A braided cable loop enters the housing of a microscope stage through its side wall. This part holds it there, so that a tug or the loop's constant bending never reaches the plugs inside. Distances in mm from the cable's axis.

1. Wall: 7 thick, with a slot 12.2 wide that is open at the bottom. The slot's top is 6 above the axis; a cover closes it 11.8 below.
2. The loop is a spare part, made up on the bench. It must go in and out with this part already on it.
3. The cable wears a rubber boot, 7 in diameter and 14 long, which should be gripped.
4. Outside the wall, a bought clamp collar is available: bore 10, diameter 20, length 8.
5. The cable itself must not be crushed.
6. 200 a year.

The slot is open below, so the sleeve slides up into it with the loop in place, and the cover keeps it there. I mill it from acetal, which slides easily and flexes without cracking.

A tongue 12 mm wide fills the slot with 0.1 mm of play a side, and ends 0.1 mm above the cover. Inside the wall a flange 17 mm wide and 2.5 mm thick takes an outward pull. The collar, wider than the slot, takes a push inward.

The nose outside is 10 mm in diameter and 8 mm long, to suit the collar. Its bore is 7.1 mm, so the boot slips in and leaves a wall of 1.45 mm. A 2 mm slit right across the nose, 7.5 mm deep, parts it into two halves that the collar can close. They squeeze the rubber boot, and the boot grips the cable without a hard edge. Tumbling takes off the burrs.

CAD program (FreeCAD, mm):

```python
"""Cable sleeve. Slides up into a slot of the housing's wall with the loop already in it; the collar closes its slit nose on the boot.

The origin is on the cable's axis, at the wall's outer face. X points down, Z outward along the cable.
"""

import FreeCAD as App
import Part
from FreeCAD import Vector

BAY_SIDE = 238
BAY = (155, 231, 78, 141)
BAY_Z = 21
COVER_Z = 3.2
SLEEVE_AT = (90, 15)
SLEEVE_NOSE = (10, 8)
COLLAR_D = 20
SLEEVE_BORE, SLEEVE_SLIT, SLEEVE_TONGUE, SLEEVE_FLANGE, SLEEVE_PLAY = 7.1, (2, 7.5), 12, (17, 2.5), 0.1

top, bottom, wall = SLEEVE_AT[1] - BAY_Z, SLEEVE_AT[1] - COVER_Z - SLEEVE_PLAY, BAY_SIDE - BAY[1]
back = -wall - SLEEVE_FLANGE[1]

tongue = Part.makeBox(bottom - top, SLEEVE_TONGUE, wall, Vector(top, -SLEEVE_TONGUE / 2, -wall))
flange = Part.makeBox(bottom - top, SLEEVE_FLANGE[0], SLEEVE_FLANGE[1], Vector(top, -SLEEVE_FLANGE[0] / 2, back))
nose = Part.makeCylinder(SLEEVE_NOSE[0] / 2, SLEEVE_NOSE[1])
sleeve = tongue.multiFuse([flange, nose]).removeSplitter()

bore = Part.makeCylinder(SLEEVE_BORE / 2, SLEEVE_NOSE[1] - back + 2, Vector(0, 0, back - 1))
slit = Part.makeBox(
    SLEEVE_SLIT[0], COLLAR_D, SLEEVE_SLIT[1] + 1,
    Vector(-SLEEVE_SLIT[0] / 2, -COLLAR_D / 2, SLEEVE_NOSE[1] - SLEEVE_SLIT[1]),
)
sleeve = sleeve.cut(bore).cut(slit).removeSplitter()

result = sleeve
Part.show(result)
```
